An idler at the right end of an engraver's beam tensions the cross belt. The idler sits in a sliding fork, and your part guides that fork and takes its pull.

Datum: the beam's top face at its right end, on its centre line; x to the right, y to the rear, z up. The beam is 20 wide.

- A fixed plate stands along the front at y -10. It offers M3 countersunk screws at x -19 and -6, z 6, and closes the front of the fork's track.
- The fork is 20 wide and stands from z 10.5 to 28. Its right end is at x -9, with corners of 1 mm radius, and must be able to move at least 2 mm to the right.
- An M3 thumbscrew on the line y 0, z 20 draws the fork to the right. Its head bears on your part through a spacer 5 in diameter.

The belt pulls the fork left with up to 190 N at a stall. 1,500 a year.

The fork needs a floor, a back and an end stop for its screw. The front plate already supplies the fourth side, so the guide is a block with an open corner, milled from 6061.

The floor is 10.5 thick, which sets the fork's height and gives the two blind M3 threads from the front enough metal. The rear wall is 3.9 thick and leaves the fork 0.1 of play. It overhangs the beam by 4.

The end wall takes the belt's pull. Treated as a cantilever from the floor, 24 wide and 4 thick, it sees 190 x 9.5 / 64 = 28 MPa. In fact the rear wall supports it too. A 3.4 hole passes the thumbscrew.

The inside corner has a radius of 4.2, so an 8 mm cutter can make it. The fork's own corner meets that radius after about 2.6 mm of travel, which still takes up 5.2 mm of belt.

The part in build123d (millimetres):

```python
"""Fork guide."""

from collections import namedtuple
from build123d import *

LEFT = (-1, 0, 0)
REAR = (0, 1, 0)
UP = (0, 0, 1)
CUT = Mode.SUBTRACT
PITCH = {2.5: 0.45, 3: 0.5, 4: 0.7, 5: 0.8, 6: 1}
CLEAR = {2.5: 2.9, 3: 3.4, 4: 4.5, 5: 5.5}
SINK = 2.24  # head of an ISO 10642 screw over its thread
BAR_W, BAR_H = 20, 30
BEAM_LEN, BEAM_Z = 904, 82
BEAM_TOP, BEAM_END = BEAM_Z + BAR_H / 2, BEAM_LEN / 2
X_BELT_Z = 117
X_IDLER_X = 420
IDLER_AT = (X_IDLER_X - BEAM_END, X_BELT_Z - BEAM_TOP)
FORK_Z = (10.5, 28)
HOLDER_X, HOLDER_REAR, HOLDER_TOP, HOLDER_WALL = (-26, 0), 14, 26, 4
HOLDER_SCREWS = [(-19, 6), (-6, 6)]
Bore = namedtuple("Bore", "at way d depth tip tap thread pitch sink ream", defaults=("open", 0, 0, 0, 0, False))
REAM_SHORT = 0.6  # a reamer stops so far before the drill's cone


def pilot(h):
    return round(h.d - 0.2, 1) if h.ream else h.d


def clearance(at, way, screw, depth, sunk=False):
    return Bore(at, way, CLEAR[screw], depth, sink=round(SINK * screw, 2) if sunk else 0)


def tapped(at, way, screw, thread, blind=False):
    pitch = PITCH[screw]
    return Bore(at, way, round(screw - pitch, 2), thread + 2 * pitch * blind, "point" if blind else "open", screw, thread, pitch)


HOLDER_HOLES = [*[tapped((x, -BAR_W / 2, z), REAR, 3, 6.5, blind=True) for x, z in HOLDER_SCREWS],
                clearance((HOLDER_X[1], 0, IDLER_AT[1]), LEFT, 3, HOLDER_WALL)]


def facing(point, way, across=None):
    """The place whose z points that way."""
    return Plane(point, x_dir=across, z_dir=way).location


def rod(point, way, d, length, mode=Mode.ADD):
    with Locations(facing(point, way)):
        Cylinder(d / 2, length, align=(Align.CENTER, Align.CENTER, Align.MIN), mode=mode)


def cone(point, way, d0, d1, length, mode=Mode.ADD):
    with Locations(facing(point, way)):
        Cone(d0 / 2, d1 / 2, length, align=(Align.CENTER, Align.CENTER, Align.MIN), mode=mode)


def drill(holes):
    for h in holes:
        rod(h.at, h.way, h.d, h.depth, CUT)
        if h.tip == "point":
            d, depth = pilot(h), h.depth + REAM_SHORT * h.ream
            if h.ream:
                rod(h.at, h.way, d, depth, CUT)
            cone(Vector(h.at) + Vector(h.way) * depth, h.way, d, 0, 0.3 * d, CUT)
        if h.tap:
            rod(h.at, h.way, h.tap, h.thread, CUT)
        if h.sink:
            cone(h.at, h.way, h.sink, h.d, (h.sink - h.d) / 2, CUT)


def outline(points, plane=Plane.XY):
    """A face through the corners; a third number rounds that corner."""
    with BuildSketch(plane) as sketch:
        Polygon(*[p[:2] for p in points], align=None)
        for x, y, *r in points:
            if r and r[0]:
                fillet(sketch.vertices().sort_by_distance((x, y, 0))[0], r[0])
    return sketch.sketch


def rectangle(xs, ys, r=0):
    return [(xs[0], ys[0], r), (xs[1], ys[0], r), (xs[1], ys[1], r), (xs[0], ys[1], r)]


def holder_outline():
    return outline(rectangle(HOLDER_X, (-BAR_W / 2, HOLDER_REAR), 1))


def holder_pocket():
    y = BAR_W / 2 + 0.1
    return outline([(HOLDER_X[0] - 5, -y - 5), (-HOLDER_WALL, -y - 5), (-HOLDER_WALL, y, 4.2), (HOLDER_X[0] - 5, y)], Plane.XY.offset(FORK_Z[0]))


with BuildPart() as guide:
    extrude(holder_outline(), HOLDER_TOP, dir=UP)
    extrude(holder_pocket(), HOLDER_TOP - FORK_Z[0], dir=UP, mode=CUT)
    drill(HOLDER_HOLES)

result = guide.part
```
